Liquid leaves a hand pump's valve block through this body, which holds the outlet check valve and also carries a removable spout unit. Distances run outward from the flat floor of its port: 12.5 mm bore to 2.5 mm, M14 x 1.5 to the block's face at 14 mm, then the spout unit's face at 14.2 mm, with a 12 mm socket reaching to 20.7 mm and a lead-in over its first 0.9 mm. The valve stack is 15 mm long and 8.5 mm across, with its ceramic seat at the port's floor, then ball, spring and cage; it must sit without play. The spout unit slides off forward for cleaning, after which this body must come out too. Both joints hold 3.3 bar with 1 mm O-rings, in strong reagents and 121 °C steam. Yearly need: 10,000.

Two joints have to seal: one at the port's floor and one that slides. The body is turned from PTFE rod for the reagents, and a hexagon is milled on its end.

It is filled from the nose, since the seat belongs at the port's floor. The 8.41 mm chamber ends in a shoulder at 15 mm with a 4 mm outlet hole. The nose starts 0.1 mm from the floor, so screwing it home clamps the stack.

Beyond the thread an 11.9 mm spigot enters the spout's socket. Its O-ring groove is centred at 16.1 mm, past the socket's lead-in, and leaves 0.8 mm for the 1 mm cord, a 20% squeeze.

The hexagon must not stop the spout from sliding. At 10 mm across flats its corners measure 11.5 mm, inside the spigot's outline. The body ends at 20.5 mm, 0.2 mm short of the socket's floor.

The part in OpenSCAD (millimetres):

```openscad
// Outlet valve.

$fn = 96;

TIGHT = 0.09;
GLAND = 0.8;
GLAND_W = 1.3;
VALVE_RING_D = 10;
PORT_DEPTH = 14;
VALVE_M = 14;
NOSE_D = 12;
NOSE_L = 5;
LEAD_IN = 0.5;
WAY_D = 4;
SEAT_D = 8.5;
CHAMBER_D = SEAT_D - TIGHT;
MOUTH_D = SEAT_D + 0.4;
MOUTH_L = 0.8;
STACK_L = 15;
NIP = 0.1;  // the seat stands out of the nose by NIP, so that screwing the body home clamps seat and cage
OUTLET_AF = 10;
OUTLET_HEX = 3;
OUTLET_L = 20.5;
OUTLET_SEAL_Z = 16.1;

r = VALVE_M / 2;
spigot = NOSE_D / 2 - 0.05;
shoulder = OUTLET_L - OUTLET_HEX;
eps = 0.01;

module body() {
    rotate_extrude()
        polygon([
            [MOUTH_D / 2, NIP], [VALVE_RING_D / 2, NIP], [VALVE_RING_D / 2, GLAND], [NOSE_D / 2, GLAND], [NOSE_D / 2, NOSE_L],
            [r, NOSE_L + LEAD_IN], [r, PORT_DEPTH - LEAD_IN], [spigot, PORT_DEPTH], [spigot, shoulder], [0, shoulder],
            [0, STACK_L], [CHAMBER_D / 2, STACK_L], [CHAMBER_D / 2, NIP + MOUTH_L],
        ]);
}

// seal groove round the spigot
module groove() {
    translate([0, 0, OUTLET_SEAL_Z - GLAND_W / 2])
        linear_extrude(GLAND_W)
            difference() {
                circle(d = NOSE_D);
                circle(r = NOSE_D / 2 - GLAND);
            }
}

module hexagon() {
    translate([0, 0, shoulder - eps])
        cylinder(d = OUTLET_AF / cos(30), h = OUTLET_HEX + eps, $fn = 6);
}

difference() {
    union() {
        difference() {
            body();
            groove();
        }
        hexagon();
    }
    translate([0, 0, STACK_L - eps])
        cylinder(d = WAY_D, h = OUTLET_L - STACK_L + 2 * eps);
}
```
